- Sits in the resin-moulded stator of a servo motor and keeps the two end castings a fixed 65 mm apart.
- An M3 screw runs through it and clamps both castings on its ends: 0.8 kN cold, about 1.3 kN hot. The resin must carry none of this.
- The rear casting has a 3.4 mm hole for the screw; the front one is tapped.
- Over 50 mm of its length it is pushed into open forks in the steel core, with a bore of 4.44 mm, and must stay put during moulding.
- It earths both castings through the core.
- Up to about 130 °C.
- 80,000 a year.

This is a strut and a conductor in one. Hard-drawn brass tube does both, and tin keeps its contact faces from tarnishing. Cutting tube and facing the ends is the cheapest way to an exact length, and length is what matters: it sets the distance between the castings.

The outside is 4.5 mm, 0.06 mm over the forks' bore, so the sleeve is gripped along the whole core. The 3.3 mm bore leaves the screw 0.15 mm all round.

The wall's section is 7.35 mm², so 1.3 kN gives 177 MPa. At the rear end the 0.1 mm chamfer and the casting's 3.4 mm hole leave 5.4 mm² of contact, and 240 MPa. Hard-drawn brass stands that; whether the casting does must be tested. The chamfer leads the sleeve into the forks; a larger one would cost bearing area.

As the stator is drawn, its resin is 65 mm long, flush with the sleeve's ends, and isn't kept free of the screw's force, because the sleeve shortens under load: by up to 0.06 mm cold and 0.1 mm hot (177 MPa / 110 GPa x 65 mm). The castings then bear on the resin too. The stator's designer is therefore asked to end the resin 0.1 mm below the sleeve at each end. That is 0.2 mm in all, and leaves 0.1 mm when the sleeve is at its shortest; the sleeve stays 65 mm long.

CAD program (build123d, mm):

```python
"""Tie sleeve. The body screws clamp both castings on these: they set the stator's length and carry the earth, and keep the preload off the resin, which is to end 0.1 below them at each end."""

from build123d import *

STATOR_L = 65
TIE_SLEEVE_D = 4.5
TIE_SLEEVE_BORE = 3.3
TIE_SLEEVE_EDGE = 0.1
CUT = Mode.SUBTRACT


def ring(outside, bore):
    with BuildSketch() as face:
        Circle(outside / 2)
        Circle(bore / 2, mode=CUT)
    return face.sketch


with BuildPart() as sleeve:
    extrude(ring(TIE_SLEEVE_D, TIE_SLEEVE_BORE), STATOR_L)
    chamfer(sleeve.edges().filter_by(GeomType.CIRCLE).group_by(SortBy.RADIUS)[-1], TIE_SLEEVE_EDGE)

result = sleeve.part
```
